Job: tie a toothed belt to the trolley that it pulls.

The belt is 30 mm wide and runs on edge, its middle 33 mm above the trolley's top plate. Its smooth back faces your part; call that face zero. A bought clamp plate, 65 long and 58 high, grips the toothed side. It has four holes for M6 x 25 screws, 50 apart along the belt and 42 apart in height, and the screws stand 14 mm past the belt's back. The trolley plate is 15 mm steel and may be tapped where you like.

The belt pulls with up to 1,650 N, either way, thousands of times a day. Watch the 90 mm round reducer on the same plate: its axis is 49 mm behind the belt's back and 74 mm along the belt from the clamp's middle. Screws must be reachable from above or from the belt's side. We build sixty a year.

The belt's pull acts 33 mm above the plate, so the part is a solid block rather than a bent bracket that would flex at every reversal. It is sawn from bright S235 flat, 65 x 66 x 25, then drilled and tapped.

65 is the clamp plate's length, and 66 puts the belt at mid-height. The 25 mm thickness takes the 14 mm of M6 thread with room to spare. It also keeps the nearest corner 48 mm from the reducer's axis, 3 mm clear of its body.

Four M6 threads follow the clamp plate. At 21 mm above and below the middle they pass the belt's edges by 3.

Two 9 mm holes run down through the full height for long M8 screws, which are reached from above. They stand at 11 mm either side, inside the clamp screws, with 6.5 mm of steel between the crossing holes. Tipping is 1,650 x 33 = 54 N m, which asks about 1 kN of the M8 farther from the tipping edge.

The model, in build123d:

```python
"""Belt block. The belt's back lies on z = 25, not on zero; x runs along the belt and y upward, both from the clamp's middle."""

from functools import cache
from build123d import *

BACK = (0, 1, 0)
UP = (0, 0, 1)
BOTH = (-1, 1)
CLEAR = {5: 5.5, 6: 6.6, 8: 9, 10: 11, 12: 13.5, 16: 17.5}
SLIM_BLOCK_H = 40
BEAM_H = 120
BEAM_Z0 = 975
BEAM_Z1 = BEAM_Z0 + BEAM_H
SLIM_PAD_T = 10
BELT_Z = 1193
TROLLEY_T = 15
TROLLEY_Z = BEAM_Z1 + SLIM_PAD_T + SLIM_BLOCK_H
BELT_BLOCK_L = 65
BELT_BLOCK_H = 66
BELT_BLOCK_T = 25
BELT_CLAMP_HOLES = [(i * 25, j * 21) for i in BOTH for j in BOTH]
BELT_BLOCK_FEET = (-11, 11)


def level(points, z=0):
    return [(x, y, z) for x, y in points]


def boss(d, length, way, *starts, mode=Mode.ADD):
    with Locations(*[Plane(p, z_dir=way) for p in starts]):
        Cylinder(d / 2, length, align=(Align.CENTER, Align.CENTER, Align.MIN), mode=mode)


def holes(d, depth, way, *mouths):
    boss(d, depth, way, *mouths, mode=Mode.SUBTRACT)


def wide(w, middle=0):
    return middle - w / 2, middle + w / 2


def corners(xs, ys):
    return [(xs[0], ys[0]), (xs[1], ys[0]), (xs[1], ys[1]), (xs[0], ys[1])]


def outline(points, radius=0, plane=Plane.XY):
    """A sketch through these corners, rounded by radius."""
    area = sum(a[0] * b[1] - a[1] * b[0] for a, b in zip(points, [*points[1:], points[0]]))
    with BuildSketch(plane) as sketch:
        Polygon(*(points if area > 0 else points[::-1]), align=None)
        if radius:
            fillet(sketch.vertices(), radius)
    return sketch.sketch


@cache
def make_belt_block():
    rise = BELT_Z - TROLLEY_Z - TROLLEY_T
    with BuildPart() as part:
        extrude(outline(corners(wide(BELT_BLOCK_L), (-rise, BELT_BLOCK_H - rise))), BELT_BLOCK_T)
        holes(6, BELT_BLOCK_T, UP, *level(BELT_CLAMP_HOLES))
        holes(CLEAR[8], BELT_BLOCK_H, BACK, *[(x, -rise, BELT_BLOCK_T / 2) for x in BELT_BLOCK_FEET])
    return part.part


result = make_belt_block()
```
